This ring ties the inner end of a hairspring to the pointer shaft of a vacuum gauge. The nickel silver shaft is 3.03 mm across, and the ring is pushed on from the rear up to the pinion's rear face, which lies 4.35 mm in front of the movement's rear plate. The spring is a bronze strip 0.05 mm thick and 0.8 mm wide, whose first half coil has an inner radius of 2.3 mm and whose middle runs 1.2 mm behind the pinion's face; it pulls with up to 0.034 N·mm, and neither it nor the ring may slip; 30,000 are needed a year, and the ring must go on without scoring the shaft or being sized to each one.

The grip has to come from the ring's own spring. Its bore is 3.00 mm on a 3.03 mm shaft. A closed ring would stretch by 0.03 / 3 = 1% and would yield, so I slit one side, 0.5 mm wide. The ring then opens by bending and goes on with a light push.

The hairspring lies on a 4.6 mm seat, exactly as wide as the strip. A 5.4 mm flange, 0.8 mm thick, stops it on the pinion's side and sets its level. On the other side a lip is staked out to 5.2 mm and traps the strip's edge. The pull is only 0.034 / 2.3 = 0.015 N, so this holds it without solder, whose heat could soften the strip. The held half coil lies opposite the slit, so the opening ring hardly strains it.

Brass C260 can be staked and is softer than the shaft. The ring is cold-headed solid, then drilled, reamed and slit.

The part in CadQuery (millimetres):

```python
"""Collet. Split, so that it springs onto the shaft; its lip is staked over the hairspring's first half coil.

The origin is on the shaft's axis at the middle of the strip's width; z points forward, and the pinion's rear face is at z = 1.2.
"""

import cadquery as cq

SHAFT_D = 3
COLLET_D, COLLET_FLANGE, COLLET_FLANGE_H, COLLET_LIP, COLLET_LIP_H, COLLET_SLIT = 4.6, 5.4, 0.8, 5.2, 0.5, 0.5
HAIR_W = 0.8

collet = (
    cq.Workplane("XY", origin=(0, 0, -HAIR_W / 2 - COLLET_LIP_H))
    .circle(COLLET_LIP / 2)
    .extrude(COLLET_LIP_H)
    .faces(">Z")
    .workplane()
    .circle(COLLET_D / 2)
    .extrude(HAIR_W)
    .faces(">Z")
    .workplane()
    .circle(COLLET_FLANGE / 2)
    .extrude(COLLET_FLANGE_H)
    .faces(">Z")
    .workplane()
    .hole(SHAFT_D)
)
slit = cq.Workplane("XY").box(COLLET_D, COLLET_SLIT, COLLET_D).translate((COLLET_D / 2, 0, 0))

result = collet.cut(slit)
```
